A star knob on a rover's lid screws down into a post on the deck. The post also decides how far the lid's gasket is squeezed. Heights are from the deck's upper face.

- Above: the lid's tab, 3 thick with an M5 thread, must come to rest with its underside at 18
- Knob's stud, from the tab's top down: waist 3.8 × 9, then M5 × 5
- Undone, the knob stays in the tab; its M5 end then hangs just under the tab and must turn freely while the lid is still down
- Below: a 5.5 hole in the 2 mm deck, then an M5 thread through a 6 mm bar
- Pull: 100 N
- The lid's edge is 8.5 from the post's axis
- Fitted with a spanner; sand about; eight a year

The tab has to land on something firm at 18 mm, so the post is a hexagon of that height, 11 mm across flats. Its corners reach 6.4 mm out and clear the lid by 2. I saw it from 6061 hexagon bar and turn both ends, so the spanner flats come with the stock.

Below is an M5 stud 9 mm long. Its first 2.8 mm are relieved to 3.8, so the shoulder pulls down flat on the deck and 5.2 mm of thread holds in the bar. At the relief 100 N gives 100 / 11.3 mm² = 8.8 MPa. The spanner loads it far more. If the relief took all of 1 N m, that would be 16 × 1000 / (π × 3.8³) = 93 MPa in shear, with 88 MPa from about 1000 N of preload: √(88² + 3 × 93²) = 183 MPa, against a yield of at least 240 for 6061-T6. So tighten the post to 1 N m and no more, with medium threadlocker so that the knob doesn't unscrew it. The 5 N m or so that is usual for a steel M5 can twist the stud off.

The top has a 5.5 mm recess, 6 deep, before the M5 thread begins. Unscrewed, the knob's 5 mm of thread lies in that recess and spins free. Screwed down, it finds thread from 6 to 12.5 mm deep, with 1.5 to spare at the end.

The part in build123d (millimetres):

```python
"""Latch post."""

from functools import cache
from build123d import *

Z_RIM = 393
DECK_T = 2
GASKET_FITTED = 3
LID_H = 15
Z_DECK = Z_RIM + DECK_T
Z_LID = Z_DECK + GASKET_FITTED + LID_H
TAB_T = 3
KNOB_WAIST, KNOB_THREAD, LATCH_FLATS, LATCH_STUD, LATCH_RELIEF = (3.8, 9), 5, 11, 9, (3.8, 2.8)  # the knob's waisted stud keeps it in the tab's thread
LATCH_H, LATCH_RECESS, LATCH_DEPTH = Z_LID - Z_DECK, KNOB_WAIST[1] - TAB_T, KNOB_WAIST[1] - TAB_T + KNOB_THREAD + 1.5
PITCH = {2.5: 0.45, 3: 0.5, 4: 0.7, 5: 0.8, 6: 1, 8: 1.25}
CLEAR = {2.5: 2.9, 3: 3.4, 4: 4.5, 5: 5.5, 6: 6.6, 8: 9}
X, Y, Z = Vector(1, 0, 0), Vector(0, 1, 0), Vector(0, 0, 1)
DOWNWARD = (Align.CENTER, Align.CENTER, Align.MAX)


def at(point, way=Z, x=None):
    """A place whose z points that way."""
    return Location(Plane(point, x_dir=x or (Y if abs(Vector(way).X) > 0.9 else X), z_dir=way))


def on(points, z, way=Z):
    return [at((x, y, z), way) for x, y in points]


def holes(places, d, depth):
    with Locations(*places):
        Cylinder(d / 2, depth, align=DOWNWARD, mode=Mode.SUBTRACT)


def blind_threads(places, size, depth):
    holes(places, size, depth)
    holes(places, round((size - PITCH[size]) * 20) / 20, depth + 1.5 * PITCH[size] + 0.05)


def turned(*points):
    """Revolves a half section of (radius, z) about z."""
    with BuildSketch(Plane.XZ) as s:
        with BuildLine():
            Polyline(*points, close=True)
        make_face()
    revolve(s.sketch, Axis.Z)


@cache
def make_latch_post():
    """Screwed into the edge bar. Undone, the knob's thread lies in the recess at its top, under the tab."""
    d, relief = LATCH_RELIEF
    with BuildPart() as p:
        hexagon(LATCH_FLATS, 0, LATCH_H)
        turned(*shank(5, LATCH_STUD), (2.5, -relief), (d / 2, -relief), (d / 2, 0), (0, 0))
        holes(on([(0, 0)], LATCH_H), CLEAR[5], LATCH_RECESS)
        blind_threads(on([(0, 0)], LATCH_H), 5, LATCH_DEPTH)
    return p.part


def hexagon(flats, z0, z1, mode=Mode.ADD):
    with BuildSketch(Plane.XY.offset(z0)) as s:
        RegularPolygon(flats / 2, 6, major_radius=False)
    extrude(s.sketch, amount=z1 - z0, dir=Z, mode=mode)


def shank(d, length):
    tip = min(0.12 * d, 0.6)
    return [(0, -length), (d / 2 - tip, -length), (d / 2, tip - length)]


result = make_latch_post()
```
